Top of a robot's hat, holding the touch panel that visitors use. 1,500 a year.
- Datum: the top surface's centre; z up along the hat's axis.
- Below: a hat band with its top at z = −112, outside radius about 206, with a locating rim 4 high at radius 203.3.
- Support: a flat steel bracket, 90 wide (x = −45 to 45), with its top at z = −19 and M4 nuts at x = ±32, y = ±100. The screws go in from above.
- Touch panel: glass 250 × 170 × 3, flush with the top; its body behind is 230 × 150 × 9. The lead leaves near x = 75.
- Microphone bar: 140 × 12, bonded under the top at y = −130. Sound inlets at x = ±20 and ±60.
- A visitor's hand leans on it with 150 N, anywhere on top.
- Indoors, wiped clean.

The crown must look like a hat and act as a table for leaning hands. It is a 3 mm ABS moulding, painted, tapering from 207 mm radius at the band to 197 at the top.

A stepped well holds the panel. The first step, 251 × 171 and 3.1 mm deep, sets the glass flush on adhesive film. The second goes to 16 mm and leaves room for leads. Its 3 mm floor ends at z = −19, exactly on the bracket, so a hand on the middle 90 mm of the glass presses into steel. A load farther out closes a 0.1 mm gap and comes down partly on the band.

Four screw wells stand beside the glass, so the crown comes off without unsticking the panel. A 44 × 90 opening passes the lead, and four 2 mm holes serve the microphones. The mould is fed at the centre of the floor. The sprue is drilled out to 10 mm, where the panel hides the hole.

The model, in CadQuery:

```python
"""Hat crown. The brief's datum, the centre of the top surface, lies at z = 262 here."""

from math import radians, tan
import cadquery as cq

WALL = 3
BOND = 0.1
DRAFT = 1
CLEAR = {3: 3.4, 4: 4.5, 5: 5.5, 6: 6.6, 8: 9}  # clearance holes, ISO 273 medium
WELL_BORE, WELL_WALL, WELL_FLOOR = 9, 2, 2.4  # screw wells
BAND_H = (114, 150)
CROWN_H, CROWN_R, CROWN_ROUND = 262, (207, 197), 4
PANEL, PANEL_BODY, PANEL_GLASS, PANEL_WELL = (250, 170), (230, 150, 9), 3, 16  # 10.1 inch touch panel
MICROPHONE_Y = -130
SPRUE_HOLE = 10
CROWN_SCREWS = [(x, y) for x in (-32, 32) for y in (-100, 100)]
HAT_SEAT_H = CROWN_H - PANEL_WELL - WALL


def pegs(d, length, start=0, draft=DRAFT):
    """Rounds on the screw seats that widen by their draft along z."""
    seats = cq.Workplane("XY", origin=(0, 0, HAT_SEAT_H + start)).pushPoints(CROWN_SCREWS)
    if not draft:
        return seats.circle(d / 2).extrude(length)
    cone = cq.Solid.makeCone(d / 2, d / 2 + length * tan(radians(draft)), length)
    return seats.eachpoint(lambda loc: cone.moved(loc), True)


def drafted(size, radius, z0, z1, draft=DRAFT):
    """A rounded rectangle that has its size at z0 and widens toward z1."""
    grow = abs(z1 - z0) * tan(radians(draft))
    sections = [
        cq.Sketch()
        .rect(size[0] + 2 * more, size[1] + 2 * more)
        .vertices()
        .fillet(radius + more)
        .reset()
        .moved(cq.Location((0, 0, z)))
        for z, more in ((z0, 0), (z1, grow))
    ]
    return cq.Workplane("XY").placeSketch(*sections).loft(ruled=True)


def crown_body(inset=0, past=0):
    h0, (r0, r1) = BAND_H[1] + BOND, CROWN_R
    r = lambda h: r0 + (r1 - r0) * (h - h0) / (CROWN_H - h0) - inset
    return (
        cq.Workplane("XZ")
        .polyline([
            (0, h0 - past),
            (r(h0 - past), h0 - past),
            (r(CROWN_H - inset), CROWN_H - inset),
            (0, CROWN_H - inset),
        ])
        .close()
        .revolve(360, (0, 0, 0), (0, 1, 0))
        .edges(">Z")
        .fillet(CROWN_ROUND - inset)
    )


def panel_recess(grow=0):
    """The two steps in the crown for the touch panel's glass and body"""
    glass, body = [
        drafted([v + play + 2 * grow for v in size[:2]], 8 + grow, CROWN_H - depth - grow, CROWN_H + 1)
        for size, play, depth in ((PANEL, 1, PANEL_GLASS + BOND), (PANEL_BODY, 4, PANEL_WELL))
    ]
    return glass.union(body)


def make_hat_crown():
    crown = crown_body().cut(crown_body(WALL, 1).cut(panel_recess(WALL)))

    # screw wells, from their seats to the wall
    crown = crown.union(crown_body(WALL / 2).intersect(pegs(WELL_BORE + 2 * WELL_WALL, 90)))
    crown = (
        crown.cut(panel_recess())
        .cut(pegs(WELL_BORE, 90, WELL_FLOOR))
        .cut(pegs(CLEAR[4], 2 * WELL_FLOOR, -1, 0))
    )

    depth = PANEL_WELL + 2 * WALL
    window = (
        cq.Workplane("XY", origin=(75, 0, CROWN_H))
        .rect(44, 90)
        .extrude(-depth)
        .edges("|Z")
        .fillet(8)
    )
    holes = (
        cq.Workplane("XY", origin=(0, 0, CROWN_H))
        .circle(SPRUE_HOLE / 2)  # where the sprue stood
        .pushPoints([(x, MICROPHONE_Y) for x in (-60, -20, 20, 60)])  # microphone ports
        .circle(1)
        .extrude(-depth)
    )
    return crown.cut(window).cut(holes)


result = make_hat_crown()
```
